A sprung wheel arm turns on a shoulder screw, 16 mm on the shoulder with an M12 end. We need the lug that holds the threaded end. Take the hinge axis as datum, y lengthwise, z up. The chassis floor's top lies at z −25 and a cross wall's face at y −90; the lug can join both. The floor has a slot for locating it, 16 × 12 mm, centred at y −50 in 4 mm plate. The screw's shoulder stops against the lug's outer face, and its thread is 18 mm long.

The wheel stands outboard of both lugs, so the arm presses this one down with about 0.4 kN, and with 1.2 kN when the drive wheels carry the whole laden vehicle. A motor swings above: stay below z 45 and under y 70. The screw comes from the outside, through a second lug 87 mm away, and must run true to it. Dry indoor use, 400 lugs a year.

The thread decides the thickness. A 12 mm plate gives the M12 screw one diameter of engagement, far more than 1.2 kN asks. The shoulder seats on a ring 2 mm wide round the thread, whatever the thickness.

I laser the lug from S235 and weld it to both floor and cross wall. It reaches back 90 mm to the wall as a beam 43 mm high, so the load runs into two plates at right angles and the floor alone doesn't have to resist tilting. Round the hole the outline has a radius of 18 mm, and a short foot runs 30 mm past the axis along the floor.

A 16 mm tab drops into the floor's slot and sets the position before welding. Welding would still pull a finished thread out of line, so the hole is tapped afterwards, with the tap guided through the outer lug.

The model, in CadQuery:

```python
"""Inner lug."""

import cadquery as cq

PLATE = 4
FLOOR_Z = 25
INNER_Y = 240
TAB = 16
LUG_TAB_Y = -200
PIVOT_Y = -150
PIVOT_Z = 54
LUG_T = 12
FLOOR_TOP = FLOOR_Z + PLATE

hole = 12

drop, reach = PIVOT_Z - FLOOR_TOP, INNER_Y + PIVOT_Y
lug = (
    cq.Workplane("YZ")
    .moveTo(0, 18)
    .lineTo(-reach, 18)
    .lineTo(-reach, -drop)
    .lineTo(30, -drop)
    .lineTo(30, 6 - drop)
    .lineTo(18, 12 - drop)
    .lineTo(18, 0)
    .tangentArcPoint((0, 18), relative=False)
    .close()
    .moveTo(0, 0)
    .circle(hole / 2)
    .extrude(LUG_T / 2, both=True)
)
tab = cq.Workplane("XY").box(LUG_T, TAB, 2 * PLATE).translate((0, LUG_TAB_Y - PIVOT_Y, -drop))

result = lug.union(tab)
```
